- Needed: 800 a year, four per machine, one along each side of two moving fixture tables.
- It keeps fingers and dropped screws out of the slide under a table's cover.
- Datum: x outward from the slide's centre, z up from the deck, y from the middle of the slide's length.
- Deck: opening's edge at x 44; M3 threads at x 48.5, y −262, 0 and 262.
- End blocks: faces at y ±275.
- Cover above: its lip hangs at x 58.5 to 60, down to z 17.5.
- Moving saddle: its wing passes over at z 12 and up; outside x 59 it reaches down to z 8.
- Nearest moving guide block: x 40.
- Saddle's tongues, before and behind its wings: out to x 43, z 12 to 19; they stop 5 mm from the end blocks.
- ISO 13857: a slot up to 8 mm needs 20 mm to the hazard; up to 10 mm it needs 80.
- Indoor air, no load but a touch.

The height is caught between two limits. At 10 mm the slit under the lip is 7.5 mm, and the guide block lies exactly 20 mm behind the lip's outer face, which is what the standard asks. Counted from the wall's outer face it is only 17, so a test finger has to decide. The saddle's tongues miss the 20 mm either way: at x 43 they run 17 mm behind the lip's outer face and 14 behind the wall's, and can crush a fingertip against the end blocks. So the saddle's designer is asked to cut the tongues back 6 mm a side, to x 37, which is 20 mm behind even the wall's outer face. They still meet their bumpers, which reach out only to x 23. No machine may run without this cut; the wall suits it as it is. At 9 mm the slit would be 8.5 and need 80 mm. Upward, the saddle's wing leaves 2 mm.

A bent angle of 1.5 mm DC01 does this. It is laser-cut with its three holes and folded once, with no tool to pay for, and coated against rust. The outer face stands at x 57, 2 mm inside the saddle's lowest part. The 13 mm foot turns inward and ends flush with the deck's opening, so its screws sit behind the wall.

Length is 549 mm, half a millimetre short of each end block. The holes are symmetrical, so the same piece turned round serves the other side.

CAD program (CadQuery, mm):

```python
"""Y wall. Leaves a slit of 7.5 under the cover's lip, whose outer face is 20 from the nearest guide block."""

import cadquery as cq

SHEET = 1.5
SLOT_X = 44
Y_COVER_X = 60
COVER_BLOCK_Y = (92, 654)
COVER_BLOCK_T = 12
WALL_X, WALL_H, WALL_L = Y_COVER_X - 2 * SHEET, 10, COVER_BLOCK_Y[1] - COVER_BLOCK_Y[0] - COVER_BLOCK_T - 1
WALL_SCREW = 48.5
WALL_SCREW_STEP = 262
CLEAR = {3: 3.4, 4: 4.5, 5: 5.5, 6: 6.6, 10: 11}


def angle_section(a, b, t):
    """A bent angle with legs a and b from its outer corner."""
    return [(0, 0), (-a, 0), (-a, t), (-t, t), (-t, b), (0, b)]


wall = (
    cq.Workplane("XZ", origin=(WALL_X, 0, 0))
    .polyline(angle_section(WALL_X - SLOT_X, WALL_H, SHEET))
    .close()
    .extrude(WALL_L / 2, both=True)
    .edges("|Y")
    .edges(cq.selectors.NearestToPointSelector((WALL_X, 0, 0)))
    .fillet(2 * SHEET)
    .edges("|Y")
    .edges(cq.selectors.NearestToPointSelector((WALL_X - SHEET, 0, SHEET)))
    .fillet(SHEET)
)

screw_holes = (
    cq.Workplane("XY")
    .pushPoints([(WALL_SCREW, k * WALL_SCREW_STEP) for k in (-1, 0, 1)])
    .circle(CLEAR[3] / 2)
    .extrude(SHEET)
)

result = wall.cut(screw_holes)
```
